Three live copper contacts at 600 V must be carried behind an earthed steel back. Heights are from the steel's rear face. The contacts stand at 69.85 mm pitch with their undersides at 26 mm, and float on their seats. Midway between them are two steel posts, 4 mm high, 12 mm across the crest with 45 degree flanks, each taking an M5 screw. A moulded cover closes down to 24 mm; around each screw it has a spigot 11 mm in diameter and 11.5 long, crossed by a fin 3 mm thick and 7 high. Phases need 50.8 mm over surfaces, and contact to steel 25.4 mm of air. Plugging in presses the three contacts with about 100 N in all. The copper runs hot. Yearly need: 3,000.

Hot copper and tracking rule out most thermoplastics, so this is glass-filled thermoset (BMC), compression moulded, with draft on the walls and no undercuts.

It is a rimmed tray with a 4 mm floor, 12 mm clear of the steel. A tapered boss under each contact, 8 mm across at the top, rises to 26 mm. The contact rests on that small pad and can slide.

Two sleeves, 20 mm in diameter, run down to the posts. Their mouths are coned to match the 45 degree flanks, so the base centres itself before the screws go in. Above, each sleeve takes the cover's spigot, and a 3.6 mm slot across it takes the fin. Any surface path along the cover between phases must then go round the fin. The slot is 8 mm deep, so the 7 mm fin never bottoms and the cover seats on the sleeves.

CAD program (CadQuery, mm):

```python
"""Stab base."""

import cadquery as cq

M5_CLEAR = 5.5
BUS_PITCH = 69.85
POST_D, POST_H = 12, 4
PLATE_Z = 12
RIM_Z = 24
JAW_Z = 26
STAB_WALL = 4
JAW_ROOT = 26
SPIGOT_D = 11
FIN_T = 3


def outline(points, radius):
    """Counter-clockwise polygon with rounded corners."""
    wire = cq.Wire.makePolygon([cq.Vector(x, y, 0) for x, y in points], close=True)
    return wire.fillet2D(radius, wire.Vertices())


def cones(count, bottom_radius, top_radius, z, height):
    """Row of upright cones at the bus pitch, standing on z."""
    cone = cq.Solid.makeCone(bottom_radius, top_radius, height)
    return cq.Workplane(origin=(0, 0, z)).rarray(BUS_PITCH, 1, count, 1).eachpoint(cone)


# Rimmed tray with a boss under each jaw and a sleeve over each post; between the phases the rim stays clear of the cap
half, edge, apron, floor = 24, 26, 42, PLATE_Z + STAB_WALL
lower = [(k * BUS_PITCH + x, y) for k in (-1, 0, 1) for x, y in ((-half, -edge), (-11, -apron), (11, -apron), (half, -edge))]
tray = outline(lower + [(BUS_PITCH + half, edge), (-BUS_PITCH - half, edge)], 7)
pocket = (
    cq.Workplane(origin=(0, 0, RIM_Z))
    .add(tray.translate(cq.Vector(0, 0, RIM_Z)))
    .toPending()
    .offset2D(-5.5)
    .extrude(floor - RIM_Z, taper=2)
)
# slots for the cap's fins
slots = (
    cq.Workplane(origin=(0, 0, RIM_Z))
    .rarray(BUS_PITCH, 1, 2, 1)
    .rect(FIN_T + 0.6, JAW_ROOT)
    .extrude(floor - RIM_Z, taper=1)
)
base = (
    cq.Workplane(origin=(0, 0, PLATE_Z))
    .add(tray.translate(cq.Vector(0, 0, PLATE_Z)))
    .toPending()
    .extrude(RIM_Z - PLATE_Z, taper=2)
    .cut(pocket)
    .union(cones(3, 6, 4, floor, JAW_Z - floor))
    .union(cones(2, 10, 9.8, floor, RIM_Z - floor))
    .union(cones(2, 10, 10.5, POST_H - 2, PLATE_Z - POST_H + 2))
    .cut(cones(2, SPIGOT_D / 2 - 0.1, SPIGOT_D / 2 + 0.15, PLATE_Z, RIM_Z - PLATE_Z))
    .cut(cones(2, M5_CLEAR / 2 + 0.25, M5_CLEAR / 2, POST_H, PLATE_Z - POST_H))
    .cut(cones(2, POST_D / 2 + 2.3, POST_D / 2 + 0.3, POST_H - 2, 2))
    .cut(slots)
)

result = base
```
